A cargo hold slides forward by hand on to two fixed rails under an aircraft. This part sits on the right of the hold's roof and rides in the right rail.

- Datum: the middle of the hold's roof; x aft, y right, z up, in mm.
- Rail, x -120 to 160: web y 88 to 90.5; lip from there to y 100, z 1 to 2.5; flange underside at z 9. At the rear a slope, from z 1 at x 150 to z 5 at x 160, cuts away the lip and the foot of the web. The hold must stop against the rail's rear end.
- Roof: flat to y 124, front edge at x -185; M3 holes at x ±46 and ±138, y 106.
- Lock pin: 5 diameter, sprung, at x 109.8, z 5.75, its tip, chamfered 1.5 mm at 45°, reaching y 97. The hold pushes it back on the way in. A person must be able to push it back from outside with the hold in place.
- Load: 380 N downward when a parachute opens.
- Dust, rain, no grease.
- 100 a year.

Acetal slides on metal without grease and hardly swells in rain. The part is one outline with a few steps, so it is milled from sheet.

A 6 mm tongue runs in the rail's 6.5 mm slot, 0.5 mm off the web, and overlaps the lip by 9 mm. At 380 N, spread over the rail's length, its bending stress is about 380 x 5 / 1,680 = 1.1 MPa. Sliding fit, not strength, sets its size.

The nose guides a hold that is offered up crooked. It tapers 2.5 mm above and below over 15 mm, and its inner side ramps 5.5 mm over 20 mm, which also pushes the pin back. The ramp starts at y 96.5, so the pin's chamfer takes the first 0.5 mm. The foot below the tongue has its own taper.

The pin drops into a notch 5.4 mm wide. A 3.2 mm hole from the outer side meets it there, so a 3 mm rod can push it out. The rod needs a collar 19.5 mm from its tip: there the pin's chamfer lets the hold slide off, but past 20.5 mm the rod enters the pin's hole in the rail and locks the hold itself.

At the rear a heel, 8 mm long, stands 5 mm inward and stops on the rail's end. A relief beside it keeps the cutter's corner radius off the stop face.

The part in OpenSCAD (millimetres):

```openscad
// Right runner.

$fn = 96;
eps = 0.01;

M3_HOLE = 3.4;
HOLD_H = 202;
Z_HOLD = 43;
Z_ROOF = Z_HOLD + HOLD_H;
RAIL_TO = 160;
RAIL_OUTER = 100;
RAIL_T = 2.5;
Z_RAIL = Z_ROOF + 1;
RAIL_LIP = 1.5;
RAIL_H = 10.5;
Z_CHANNEL = Z_RAIL + RAIL_H - RAIL_T;
RUNNER_FROM = -178;
RUNNER_INNER = 91;
RUNNER_W = 20;
RUNNER_H = 8.5;
RUNNER_RAMP = [20, 5.5];
RUNNER_TAPER = [15, 2.5];
RUNNER_REBATE = Z_RAIL + RAIL_LIP - Z_ROOF;
RUNNER_FOOT = RAIL_OUTER + 0.5;
FOOT_LEAD = [19, 12, 3.5];
HEEL = [8, 5];
RELEASE_D = 3.2;
RUNNER_SCREWS = [-138, -46, 46, 138];
RUNNER_SCREW_Y = 106;
LATCH_X = 100;
PIN_D = 5;
PIN_TIP = 97;
CRANK_R = 11;
CRANK_ANGLE = 27;
PIN_X = CRANK_R * cos(CRANK_ANGLE);
Z_PIN = (Z_RAIL + RAIL_LIP + Z_CHANNEL) / 2;

// A bar with a ramp in front that centres it and pushes the latch pin back, the pin's notch,
// and behind a relief the heel that stops on the rail's end.
module runner_outline() {
    notch = LATCH_X + PIN_X;
    half = PIN_D / 2 + 0.2;
    outer = RUNNER_INNER + RUNNER_W;
    floor_y = PIN_TIP + 2.5;
    heel = RUNNER_INNER - HEEL[1];
    fillet_r = 2.2;
    offset(r = -fillet_r) offset(delta = fillet_r)
        polygon([
            [RUNNER_FROM, outer],
            [RUNNER_FROM, RUNNER_INNER + RUNNER_RAMP[1]],
            [RUNNER_FROM + RUNNER_RAMP[0], RUNNER_INNER],
            [notch - half, RUNNER_INNER],
            [notch - half, floor_y],
            [notch + half, floor_y],
            [notch + half, RUNNER_INNER],
            [RAIL_TO - 2 * half, RUNNER_INNER],
            [RAIL_TO - 2 * half, RUNNER_INNER + half],
            [RAIL_TO, RUNNER_INNER + half],
            [RAIL_TO, heel],
            [RAIL_TO + HEEL[0], heel],
            [RAIL_TO + HEEL[0], outer]
        ]);
}

// The front and the tapered inner edge of the foot that a runner stands on, running so far past the piece.
function foot_edge(past) =
    let (x = RUNNER_FROM + FOOT_LEAD[0])
    [
        [x, RUNNER_INNER + RUNNER_W + past],
        [x, RUNNER_FOOT + FOOT_LEAD[2]],
        [x + FOOT_LEAD[1], RUNNER_FOOT],
        [RAIL_TO + HEEL[0] + past, RUNNER_FOOT]
    ];

// the rebate that rides on the rail's lip
module rebate() {
    edge = foot_edge(1);
    translate([0, 0, -eps])
        linear_extrude(height = RUNNER_REBATE + eps)
            polygon(concat(edge, [
                [edge[3][0], 0],
                [RUNNER_FROM - 1, 0],
                [RUNNER_FROM - 1, edge[0][1]]
            ]));
}

// the tongue's nose tapers above and below
module nose_taper() {
    length = RUNNER_TAPER[0];
    taper = RUNNER_TAPER[1];
    rotate([90, 0, 0])
        linear_extrude(height = 2 * (RUNNER_INNER + RUNNER_W + 1), center = true)
            for (face = [[RUNNER_REBATE, 1], [RUNNER_H, -1]]) {
                z = face[0];
                sense = face[1];
                polygon([
                    [RUNNER_FROM - eps, z - sense * eps],
                    [RUNNER_FROM + length, z - sense * eps],
                    [RUNNER_FROM + length, z],
                    [RUNNER_FROM, z + sense * taper],
                    [RUNNER_FROM - eps, z + sense * taper]
                ]);
            }
}

difference() {
    linear_extrude(height = RUNNER_H) runner_outline();
    rebate();
    nose_taper();
    for (x = RUNNER_SCREWS)
        translate([x, RUNNER_SCREW_Y, -eps])
            cylinder(d = M3_HOLE, h = RUNNER_H + 2 * eps);
    // hand release: a 3 mm rod pushes the latch pin back
    translate([LATCH_X + PIN_X, PIN_TIP, Z_PIN - Z_ROOF])
        rotate([-90, 0, 0])
            cylinder(d = RELEASE_D, h = RUNNER_W);
}
```
